A small slide in a wearable brace needs an inner end stop on its 7 mm wide steel rail, at the rail's first screw hole, 5 mm from the end. The hole is 2.5 mm with a counterbore 4.5 mm wide and 2.5 mm deep, and an M2 screw with a 4 mm head passes through it into the bed, so the stop must also let that screw hold the rail down. The moving block comes along the rail with an 11 mm wide apron whose lower edge is 0.3 mm above the rail's top, pushed by hand with about 10 N; a fixed wall stands 0.3 mm beyond the rail's end. Three a year are wanted, for indoor use.

On its own, the 4 mm screw head would drop into the counterbore and leave nothing for the apron to meet. A flanged bush solves both tasks.

Its flange is 8 mm across and 1.5 mm thick. It spans the counterbore and rests on the rail's top, so the screw clamps metal on metal. The apron runs 0.3 mm above the rail and meets 1.2 mm of the flange's height, plenty for 10 N. With a 4 mm radius, the flange stays 1 mm short of the rail's end and clear of the wall.

A 4.1 mm spigot lies free in the 4.5 mm counterbore and keeps the part within 0.2 mm of its centre. It is 2 mm long in a 2.5 mm depth, so it never touches the floor and the flange always seats. The bore is 2.2 mm for the M2 screw.

It is turned from aluminium 6061-T6 and tumbled to take off the burrs.

The part in CadQuery (millimetres):

```python
"""Rail buffer. The lower slide's inner stop. Its flange clamps the rail metal on metal; its spigot lies free in the counterbore."""

import cadquery as cq

EDGE = 0.3
BUFFER_D, BUFFER_T, BUFFER_SPIGOT_D, BUFFER_SPIGOT_L, BUFFER_BORE = 8, 1.5, 4.1, 2, 2.2


def turned(points):
    """Half section through (radius, z) points, revolved about Z."""
    return cq.Workplane("XZ").polyline(points).close().revolve(360, (0, 0), (0, 1))


buffer = turned([(BUFFER_BORE / 2, -BUFFER_SPIGOT_L), (BUFFER_SPIGOT_D / 2 - EDGE, -BUFFER_SPIGOT_L), (BUFFER_SPIGOT_D / 2, EDGE - BUFFER_SPIGOT_L),
                 (BUFFER_SPIGOT_D / 2, 0), (BUFFER_D / 2, 0), (BUFFER_D / 2, BUFFER_T), (BUFFER_BORE / 2, BUFFER_T)])

result = buffer
```
